Rubber treads on a crawler's chain need a stiff back that can be fixed to the links.

Requirements:
- Yearly need: 2592.
- The chain has two bent lugs on every second link, 19.05 mm apart along the chain. Each lug is 15 mm long and reaches from 4.3 to 13 mm off the chain's middle.
- Each lug has two 2.1 mm holes, at ±4.75 mm along the chain and 9.8 mm off its middle.
- Treads are riveted on, but for one of the 54 on each chain: it lies over the joining link and is held by four M2 screws, so that the chain can be opened.
- The rubber is vulcanised to the outer face.
- Neighbouring treads must not touch on a straight run.
- One tread may have to take the whole chain pull of 330 N.
- Water and grit.

A flat plate is enough, because the lugs already give the seat. It is laser-cut from 1 mm 304 stainless, which resists the water and stands the heat of vulcanising. Nothing is bent.

Along the chain it measures 18 mm, so 1 mm stays open between treads at their 19.05 mm spacing. Across, it is 26 mm wide and ends level with the lugs' tips, which gives the rubber the most width without an unsupported edge. The corners are rounded by 1.5 mm.

Four 2.1 mm holes match the lugs and take 2 mm rivets, or M2 screws over the joining link. If one tread takes the whole pull, each rivet carries 330 / 4 = 83 N. That is 26 MPa of shear in the rivet and 39 MPa of bearing pressure in the plate. An M2 screw has only 1.79 mm² in its thread's core, so the same 83 N makes 46 MPa of shear there, which is still low for a stainless screw.

CAD program (build123d, mm):

```python
"""Pad plate. x along the chain, z outward."""

from math import radians, tan
from build123d import *

SIDES = (1, -1)
PAD_W = 26
PAD_L = 18
PAD_PLATE_T = 1
RIVETS = [(a * 4.75, b * 9.8) for a in SIDES for b in SIDES]


def outline(points, plane=Plane.XY):
    """A polygon. A third number rounds that corner; a negative one chamfers it."""
    with BuildSketch(plane) as shape:
        Polygon(*[p[:2] for p in points], align=None)
        for x, y, size in (p for p in points if len(p) > 2):
            corner = shape.vertices().sort_by_distance((x, y, 0))[0]
            fillet(corner, size) if size > 0 else chamfer(corner, -size)
    return shape.sketch


def oblong(x0, x1, y0, y1, r=0, plane=Plane.XY):
    return outline([(x, y, r)[:3 if r else 2] for x, y in ((x0, y0), (x1, y0), (x1, y1), (x0, y1))], plane)


def holes(face, spots, *steps, point=False, lead=0):
    """Stepped holes into a face. Each step is (diameter, depth), the widest first; a drill's point may end them."""
    section, depth = [(0, 0), (steps[0][0] / 2 + lead, 0)], lead
    for d, bottom in steps:
        section += [(d / 2, -depth), (d / 2, -bottom)]
        depth = bottom
    section.append((0, -depth - point * steps[-1][0] / 2 * tan(radians(20))))
    cutter = Solid.revolve(outline(list(dict.fromkeys(section)), Plane.XZ).face(), 360, Axis.Z)
    add([face.location * Pos(*spot) * cutter for spot in spots], mode=Mode.SUBTRACT)


with BuildPart() as plate:
    extrude(oblong(-PAD_L / 2, PAD_L / 2, -PAD_W / 2, PAD_W / 2, 1.5), PAD_PLATE_T)
    holes(Plane.XY.offset(PAD_PLATE_T), RIVETS, (2.1, PAD_PLATE_T))

result = plate.part
```
